Three small servo motors in a robot's forearm and elbow each drive a belt. Each needs a mount that lets the belt be tensioned. Datum: motor axis, with x along the belt.
- Motor: 40 mm square flange, 5 thick, pilot 30 × 2.5, two clearance holes for M4 on a 46 circle, at 45° and 225°; its screws go in from the motor's side
- Casting: two M4 threads at x = 15, y = ±36, on a flat face with an opening for the motor; in the elbow, on two bosses that meet the plate's pulley side
- Pulley: starts at least 4.4 mm from the motor's flange face
- In one place, 11 mm bosses stand on the casting at x = 0.6, y = ±41
- In the elbow, a plastic guide tube for the cables, 20.8 mm across, turns beside the plate and level with it, its axis at x = 32.8, y = 0
- In the elbow, the housing's cast wall curves round the plate's other end: level with the plate's pulley side it lies at x = -22 in the middle and at x = -21.3 at y = ±18
- Belt adjustment ±1.5 mm
- Belt pull up to 135 N, twice that with tension
- Inside a sealed housing; 1,200 a year, all alike

A flat plate does it all, so it is laser-cut from 4 mm S235, tapped and zinc-plated. Four millimetres is also the most that fits: the pulley starts 0.4 mm above it. Steel gives the M4 nearly six turns in that thickness.

The motor centres in a 30.3 hole and screws into the plate from behind, so motor, plate and pulley go in as one.

Two ears carry slots 4.5 wide with 3 mm between end centres, which gives the ±1.5 mm. They start at x = 8 because the casting's bosses reach x = 6.1. That leaves 1.9 mm, and still 0.4 with the plate slid fully toward them.

The elbow sets the plate's edges both ways. Toward the guide tube, which starts at x = 22.4, the edge lies at x = 20 between y = -14 and 14, which leaves 0.9 mm at 1.5 mm of travel. An edge at x = 21 would be 1.4 mm from the tube and miss the adjustment by 0.1 mm.

The other way, which tensions the belt, the edge lies at x = -19.5, with its two corners rounded to 6 mm instead of 4. This leaves 0.5 mm to the housing's wall at 1.5 mm of travel, and 1.2 mm of steel beside the motor's thread. An edge at x = -20.5 with 4 mm corners would meet the wall after 0.8 mm and miss by 0.7 mm.

Friction holds the setting. At 270 N the two screws need 270 / (2 × 0.15) = 0.9 kN each, which an M4 gives easily.

CAD program (CadQuery, mm):

```python
"""Motor plate."""

import cadquery as cq

CLEAR = {3: 3.4, 4: 4.5, 5: 5.5, 6: 6.6, 8: 9}  # ISO 273 medium
PILOT = (30, 2.5)  # diameter, height
RING = (46, 2, 4)  # bolt circle, count, screw
SLOT = 3
MOTOR_PLATE, MOTOR_EARS = 4, [(15, -36), (15, 36)]  # the plate of each wrist motor
MOTOR_PLATE_LINE = [(-19.5, -22), (8, -22), (8, -41.5), (22.5, -41.5), (22.5, -22), (20, -14), (20, 14), (22.5, 22), (22.5, 41.5), (8, 41.5), (8, 22), (-19.5, 22)]


def motor_plate_blank():
    """The two corners away from the ears are rounder, to clear the elbow's wall."""
    return (
        cq.Workplane("XY")
        .polyline(MOTOR_PLATE_LINE)
        .close()
        .extrude(MOTOR_PLATE)
        .edges("|Z")
        .edges("not <X")
        .fillet(4)
        .edges("|Z")
        .edges("<X")
        .fillet(6)
    )


def make_motor_plate():
    return (
        motor_plate_blank()
        .faces(">Z")
        .workplane(origin=(0, 0, 0))
        .hole(PILOT[0] + 0.3)
        .pushPoints(MOTOR_EARS)
        .slot2D(SLOT + CLEAR[4], CLEAR[4])
        .cutThruAll()
        .polarArray(RING[0] / 2, 45, 360, RING[1])
        .hole(RING[2])
    )


result = make_motor_plate()
```
